- Job: one of four posts that carry the upper body of an indoor delivery robot above its base.
- Datum: the top of the lower deck. The upper deck's underside lies 105 mm above it.
- Lower deck: 3 mm steel, 9 mm hole. Directly beneath it stands another post with an M8 thread 20 mm deep.
- Upper deck: 3 mm steel, 9 mm hole, held by an M8 x 20 screw from above.
- The four posts stand on a 160 mm square.
- Load on each: 350 N up or down and 35 N sideways, from a shove that tips the loaded robot.
- Room: 14 mm around the axis, inside a plastic neck.
- Dry indoor air.
- 8,000 a year.

The post has to join three things in line: the post below, the lower deck and the upper deck. A turned M8 stud, 18 mm long, passes the 3 mm deck and leaves 15 mm of thread in the post below, almost twice its diameter. One piece thus clamps the deck and needs no separate screw there.

The body is 19 mm hexagon bar in 6061-T6, so a spanner tightens it without milled flats. Its corners reach 11 mm from the axis, inside the 14 mm allowed. The head is tapped M8, 20 mm deep, and the screw from above enters 17 mm.

The outside load is small: 350 N on the stud's 36.6 mm² is about 10 MPa. The sideways load bends each end with 35 N x 52.5 mm = 1.8 N m. The wide hexagon face takes that against the deck, so the stud isn't bent while the joint stays clamped. That asks for about 1 kN, the 350 N pull included. Tighten the post to 10 N m: at a friction of 0.15 this clamps with about 5 kN and, with the twist, puts some 190 MPa into the stud, against a yield of 276 MPa. The 25 N m usual for a steel M8 screw would break it. The screw from above gets no more than 10 N m either, since it can turn the post along. Sawing, turning and tapping finish the part, then it is tumbled.

The model, in build123d:

```python
"""Waist post."""

import math
from build123d import *

PITCH = {3: 0.5, 4: 0.7, 5: 0.8, 6: 1, 8: 1.25, 12: 1, 16: 1}  # M12 and M16 are fine threads
WAIST_AF = 19
WAIST_L = 105
WAIST_STUD = 18
TAP_DEPTH = {3: 5.5, 4: 8, 5: 16, 6: 16, 8: 20}
TOP = (Align.CENTER, Align.CENTER, Align.MAX)


def seat(point, way):
    """The place of a part whose z axis points that way."""
    return Plane(point, z_dir=way).location


def peg(point, way, d, length, draft=0.0):
    """A round boss or hole, d across at the point, that widens by the draft along its way."""
    plane = Plane(point, z_dir=way)
    if not draft:
        return Solid.make_cylinder(d / 2, length, plane)
    return Solid.make_cone(d / 2, d / 2 + length * math.tan(math.radians(draft)), length, plane)


def lead_in(tapped):
    """A journal's chamfer; a tapped one keeps its end for the washer."""
    return 0.3 if tapped else 0.5


def tap_drill(thread):
    return round(thread - PITCH[thread] + 0.01, 1)


def drill_depth(thread, deep=None):
    return (deep or TAP_DEPTH[thread]) + 3 * PITCH[thread]


d = WAIST_AF
length = WAIST_L
tapped = (8, (1,))
hexagon = True
stud = (8, WAIST_STUD)
journal = (0, 0, 0)
deep = None

(thread, ends), (journal_end, journal_d, journal_l) = tapped, journal
with BuildPart() as part:
    with BuildSketch():
        RegularPolygon(d / 2, 6, major_radius=False) if hexagon else Circle(d / 2)
    extrude(amount=length)
    if not hexagon:
        chamfer(part.edges().filter_by(GeomType.CIRCLE), 0.5)
    if stud:
        Cylinder(stud[0] / 2, stud[1], align=TOP)
        chamfer(part.faces().sort_by(Axis.Z)[0].edges(), 0.6 * PITCH[stud[0]])
    if journal_end:
        add(peg((0, 0, length * (journal_end > 0)), (0, 0, journal_end), journal_d, journal_l))
        chamfer(part.faces().sort_by(Axis.Z)[-(journal_end > 0)].edges(), lead_in(journal_end in ends))
    for end in ends:
        with Locations(seat((0, 0, length * (end > 0) + end * journal_l * (end == journal_end)), (0, 0, end))):
            Cylinder(thread / 2, deep or TAP_DEPTH[thread], align=TOP, mode=Mode.SUBTRACT)
            Cylinder(tap_drill(thread) / 2, drill_depth(thread, deep), align=TOP, mode=Mode.SUBTRACT)

result = part.part
```
